- Purpose: ends a tubular leg link in a pivot, on each side of a knee exerciser.
- Datum: the pivot's axis; the link's tube lies along one line from it.
- Tube: aluminium 6061, 25 mm outside, 1.5 mm wall. Its end is 16 mm from the pivot. A slot 4.2 mm wide, across the whole tube, runs 18 mm further in before its round end.
- Pivot: a flanged plastic bush, 12 mm outside, with 4 mm of its length in this part and an 18 mm flange.
- Load: about 500 N between this pivot and the one at the link's other end, in either direction, with slow swings all day. The link is kinked beyond this end, so the load lies about 35° off the tube's line here, in the plane of the swing.
- The joint to the tube is permanent.
- Quantity: 3,000 a year, two to a machine.

The slot and the bush both point to a flat plate 4 mm thick, laser-cut from 6061 so that it welds to the tube.

A tongue 18 mm long and 25 mm wide fills the slot and comes flush with the tube's outside, where the weld runs along both edges. From the tube's end the plate tapers to an 11 mm radius round the pivot. That leaves a ring 5 mm wide round the bush.

At 500 N the ring's two sides carry 500 / (2 × 5 × 4) = 12.5 MPa. The bush presses on its seat with 500 / (12 × 4) = 10.4 MPa. Both are low.

The plate stands on edge to the load's slant. At the tube's end, 287 N across the tube bends it with 287 × 16 / (4 × 25² / 6) = 11 MPa, and 410 N along the tube adds 410 / (4 × 25) = 4 MPa. These 15 MPa are well under the 100 MPa or so at which 6061 yields beside a weld. But they reverse all day just where the weld begins, so a crack would start there first. From pull to push the range is 30 MPa, and the end of such a weld in aluminium bears only about 20 MPa for two million swings. So it isn't shown that the 4 mm plate lasts: before the series, a welded link must bear 500 N each way for as many swings as the machine makes in its life. If it cracks, the plate must be 6 mm thick, with slot and bush to match, which brings the range down to 20 MPa.

A laser edge is too rough and tapered for a pressed bush, so the 12 mm seat is reamed. Tumbling takes off the burrs before welding.

CAD program (CadQuery, mm):

```python
"""Link eye."""

import cadquery as cq

TUBE_D = 25
SHEET_T = 4
PIVOT_BUSH = (10, 12, 5, 18)
EYE_R, EYE_FREE, EYE_TONGUE = 11, 16, 18

half = TUBE_D / 2
eye = (
    cq.Workplane("XY")
    .moveTo(0, -EYE_R)
    .threePointArc((EYE_R, 0), (0, EYE_R))
    .lineTo(-EYE_FREE, half)
    .lineTo(-EYE_FREE - EYE_TONGUE, half)
    .lineTo(-EYE_FREE - EYE_TONGUE, -half)
    .lineTo(-EYE_FREE, -half)
    .close()
    .extrude(SHEET_T / 2, both=True)
    .edges("|Z")
    .edges("<X")
    .fillet(1)
    .faces(">Z")
    .workplane(origin=(0, 0, 0))
    .hole(PIVOT_BUSH[1])
)

result = eye
```
